Behind the fibre connector of an optical module there is a slot to fill. The part must press the connector's pin keeper forward, take up scatter in length, and close the opening against radio leakage.

Measure from the keeper's rear face and from the slot's floor. The case wall stands 1.2 behind the keeper at the floor and leans back by 1°. The slot is 9.6 wide, and a lid closes it 6.5 above the floor. The keeper is 7 wide and 3 high, centred 3.25 up. A ribbon of sixteen fibres, 4.0 wide, leaves it at that height and passes back through an opening 5.0 wide in the wall. A metal sill, 4.0 wide and 2.65 high, starts 0.12 behind the keeper and stops it there when the cable's plug pushes with 10 N.

The fibres are already in place when this part goes in, from above. 100,000 a year, up to 70 °C.

Since the fibres are there first, the part is a fork that drops over them: 8.6 wide and 6.5 high, with a slot of 4.6 open at the bottom. The slot clears both ribbon and sill, and ends 0.5 above the fibres' centre. Two legs of 2.0 press on the keeper's outer parts, and the solid top fills the space up to the lid.

It is moulded in TPU filled with carbon, soft enough to squeeze and conductive enough to join the shield. At 1.5 thick, in a gap of about 1.25 at the keeper's height, it is compressed by 17%, which holds the keeper forward through the scatter of its neighbours. It needn't carry the full 10 N, as the sill does that.

A part thicker than its gap won't enter by itself, so the legs' ends taper on the keeper's side, over 1.4, down to 1.05. They slip in and wedge the rest home.

The part in CadQuery (millimetres):

```python
"""Backing clip.

Z runs back from the keeper's rear face. Y runs up from the fibres' centre, 3.25 above the slot's floor.
SEAM and BACKING_Z are the heights of lid and floor from a common zero 0.1 below the floor; only their difference counts."""

import cadquery as cq

SEAM = 6.6
BACKING_T = 1.5
FIBRE_SLOT = 4.6
BACKING_W = 8.6
BACKING_Z = 0.1
BACKING_LEAD = (1.4, 0.45)

slot = (
    cq.Workplane("XY", origin=(0, -2, 0))
    .box(FIBRE_SLOT, 5, BACKING_T, centered=(True, True, False))
    .edges("|Z")
    .fillet(0.4)
)

# the legs' ends wedge in behind the keeper
lead = (
    cq.Workplane("YZ", origin=(0, (BACKING_Z - SEAM) / 2, 0))
    .polyline([(0, 0), (BACKING_LEAD[0], 0), (0, BACKING_LEAD[1])])
    .close()
    .extrude(BACKING_W, both=True)
)

clip = (
    cq.Workplane("XY")
    .box(BACKING_W, SEAM - BACKING_Z, BACKING_T, centered=(True, True, False))
    .edges("|Z")
    .fillet(0.5)
    .cut(slot)
    .cut(lead)
)

result = clip
```
